Two drain pipes leave a steel cabinet through an opening in its removable rear panel. We need a fixed piece just inside that opening, to hold the pipes and close the gap round them.

Datum: the middle of the piece's outer face; x to the machine's right, y up.
- Opening: x −30 to 30, from y −43 upward. Above y 41 is the cabinet's fixed rear strip, 304, for welding to.
- Inside, keep below y 47 and to the right of x −34.
- Pipe of 22 at (−11.4, −11.4) and pipe of 12.7 at (15.5, 13.2). Both slope 10.6° down to the rear and are welded in.
- Two press-in M4 standoffs, for 7.1 holes, at (−11.3, 7.6) and (−11.3, −36.4).

Loads are the pipes' weight and hose pull. Solvent may drip on it. 150 a year.

Everything here lies in one plane, so a laser-cut plate of 1.5 mm 304 does it. It welds to the cabinet and both pipes, and is polished with the cabinet.

It measures 66 x 92 with R3 corners. That laps the opening by 3 at the sides and bottom, so the panel comes off without disturbing the pipes. At the top it reaches y 46, a 5 mm lap on the fixed strip for the weld, and stays 1 below the limit.

The pipes pass at a slope, which makes their section taller than the tube. The larger needs 22/cos 10.6° + 1.5 × tan 10.6° = 22.7, and its hole is 22.9. The smaller needs 13.2, and has 13.4. The gaps are small enough for a fillet weld.

Between the large hole and the nearer standoff hole 4 mm of metal remains.

CAD program (build123d, mm):

```python
"""Pipe plate. Holds waste sleeve and overflow pipe to the hinge strip, and closes the rear panel's notch from within. Origin: the middle of its outer face."""

from math import cos, radians, sin, tan
from build123d import *

CORNER_R = 3
DECK_DEPTH = 220
CABINET_H = 240
SHEET = 1.5
FOOT_H = 10
BASE_T = 10
FLOOR_Z = FOOT_H + BASE_T
DECK_Z = FLOOR_Z + CABINET_H
REAR_Y = DECK_DEPTH / 2
FLOOR_FALL = 3
FLOOR_SLOPE = tan(radians(FLOOR_FALL))
WELL_DEPTH = 37
WELL_T = 1
WELL_LAND_R = 38
WELL_Z = DECK_Z - WELL_DEPTH - WELL_T
WASTE_R, WASTE_ANGLE, OUTLET_TILT = 81, 208, 12  # the socket leans with the floor, which leaves the pipe a fall of 10.6 degrees
OUTLET_DROP = 15
OUTLET_SEAT = 10
WASTE_PIPE_GAP = 0.5
PIPE_FLANGE_PITCH = 44
PIPE_STANDOFF_D = 7.1
PIPE_STANDOFF_L = 16
OVERFLOW_R, OVERFLOW_ANGLE, OVERFLOW_TILT = 86, 120, 8  # it falls as the waste pipe does
OVERFLOW_DROP = 11
OVERFLOW_SEAT = 7.5
PIPE_PLATE_SIZE = (66, 92)
PIPE_PLATE_AT = (-58, 189)
SLEEVE_HOLE, OVERFLOW_HOLE = 22.9, 13.4
CUT = Mode.SUBTRACT


def circle_of(pcd, count, start=0):
    return [(pcd / 2 * cos(radians(start + 360 * k / count)), pcd / 2 * sin(radians(start + 360 * k / count))) for k in range(count)]


def about(centre, offsets):
    return [(centre[0] + u, centre[1] + v) for u, v in offsets]


def drain_place(r, angle, land_r, land_h):
    """Where a drain lies in a floor that falls from that land; its z axis is square to the floor."""
    turn = Rot(0, 0, angle)
    return turn * Pos(r, 0, land_h - (r - land_r) * FLOOR_SLOPE) * Rot(0, FLOOR_FALL, 0) * turn.inverse()


def crossing(pipe, y):
    """The x and z at which a pipe's axis passes that y."""
    place = Axis(pipe).intersect(Plane.XZ.offset(-y))
    return place.X, place.Z


WELL_DRAIN = drain_place(WASTE_R, WASTE_ANGLE, WELL_LAND_R, WELL_T)
WELL_OVERFLOW = drain_place(OVERFLOW_R, OVERFLOW_ANGLE, WELL_LAND_R, WELL_T)
SOCKET, SUMP = [Pos(0, 0, WELL_Z) * drain * Pos(0, 0, -WELL_T) for drain in (WELL_DRAIN, WELL_OVERFLOW)]
OUTLET = Pos(0, 0, -OUTLET_DROP) * Rot(-90 - OUTLET_TILT, 0, 0)  # in its socket, looking down the pipe
SUMP_OUTLET = Pos(0, 0, -OVERFLOW_DROP) * Rot(-90 - OVERFLOW_TILT, 0, 0)
SLEEVE, OVERFLOW_PIPE = SOCKET * OUTLET * Pos(0, 0, OUTLET_SEAT), SUMP * SUMP_OUTLET * Pos(0, 0, OVERFLOW_SEAT)
WASTE_PIPE, PIPE_PLATE_Y = SLEEVE * Pos(0, 0, WASTE_PIPE_GAP), REAR_Y - 2 * SHEET  # the plate's inner face
PIPE_FLANGE_Y = PIPE_PLATE_Y + PIPE_STANDOFF_L
PIPE_FLANGE_AT = crossing(WASTE_PIPE, PIPE_FLANGE_Y + SHEET / 2)
PIPE_FLANGE_SCREWS = about(PIPE_FLANGE_AT, circle_of(PIPE_FLANGE_PITCH, 2, 90))

middle_y = PIPE_PLATE_Y + SHEET / 2
holes = {SLEEVE_HOLE: [crossing(SLEEVE, middle_y)], OVERFLOW_HOLE: [crossing(OVERFLOW_PIPE, middle_y)], PIPE_STANDOFF_D: PIPE_FLANGE_SCREWS}
with BuildPart() as plate:
    with BuildSketch():
        RectangleRounded(*PIPE_PLATE_SIZE, CORNER_R)
        for d, places in holes.items():
            with Locations(*[Vector(place) - Vector(PIPE_PLATE_AT) for place in places]):
                Circle(d / 2, mode=CUT)
    extrude(amount=SHEET)

result = plate.part
```
